Two upright walls join the top of a bag gripper to the beams that carry its fork; this is one of them. Measured from the middle of its top edge, an angle is screwed to the inner face with six M6 at x = ±30, ±90 and ±150, 24 mm down. A 40 mm slotted beam is screwed to the same face with six M6 at x = ±110, ±160 and ±210, 170 mm down. Below the beam a 12 mm plate slides along the inner face, its underside 202 mm down. The wall carries about 55 kg and can be pushed sideways by as much again in a stop. It works in heavy dust, and 200 are needed a year.

A flat plate with one drilled face is enough. Pushed sideways with 540 N over the 146 mm between the two screw rows, it bends by 79 N m, which is 3 MPa in a section 500 × 18 mm.

The threads decide the 18 mm. Each M6 goes 12.5 mm deep and its drill 14.3, so about 2 mm stay closed beyond the drill's point and the outer face has no holes to gather dust. At 500 mm long, the plate reaches 40 mm past the last beam screws. It is 202 mm high, so its lower edge ends flush with the sliding plate and guides that plate over its full thickness.

The material is 6061, faced on both sides because beam and sliding plate rely on a flat inner face, then trimmed, tapped and anodised. The holes are symmetrical, so one piece serves both sides.

CAD program (CadQuery, mm):

```python
"""Side plate. Its inner face lies on y = 0 and its top edge on z = 0."""

import cadquery as cq

PITCH = {3: 0.5, 4: 0.7, 6: 1, 8: 1.25, 10: 1.5}  # ISO 261 coarse
TAP_DRILL = {3: 2.5, 4: 3.3, 6: 5, 8: 6.8, 10: 8.5}
TOP = 615  # the tool flange, above the tips of the open tines
BOX_L = 500
BOX_H = 220
PLATE = 18
CEILING = TOP - PLATE
BOX_BOTTOM = TOP - BOX_H
PROFILE = 40
BASE_T = 12
DECK = BOX_BOTTOM + BASE_T
BEAM_Z = DECK + PROFILE / 2
BEAM_SCREWS = (-210, -160, -110, 110, 160, 210)
ANGLE_GAUGE = 24
ANGLE_SCREWS = (-150, -90, -30, 30, 90, 150)
BLIND_M6 = 12.5


def drill_depth(size, depth):
    """The full diameter of a blind thread's core hole runs this deep."""
    return depth + 1.8 * PITCH[size]


WALL_HOLES = [(x, -ANGLE_GAUGE) for x in ANGLE_SCREWS] + [(x, BEAM_Z - CEILING) for x in BEAM_SCREWS]

plate = (
    cq.Workplane("XZ")
    .moveTo(0, -(BOX_H - PLATE) / 2)
    .rect(BOX_L, BOX_H - PLATE)
    .extrude(-PLATE)
    .pushPoints(WALL_HOLES)
    .hole(6, BLIND_M6)
    .pushPoints(WALL_HOLES)
    .hole(TAP_DRILL[6], drill_depth(6, BLIND_M6))
)

result = plate
```
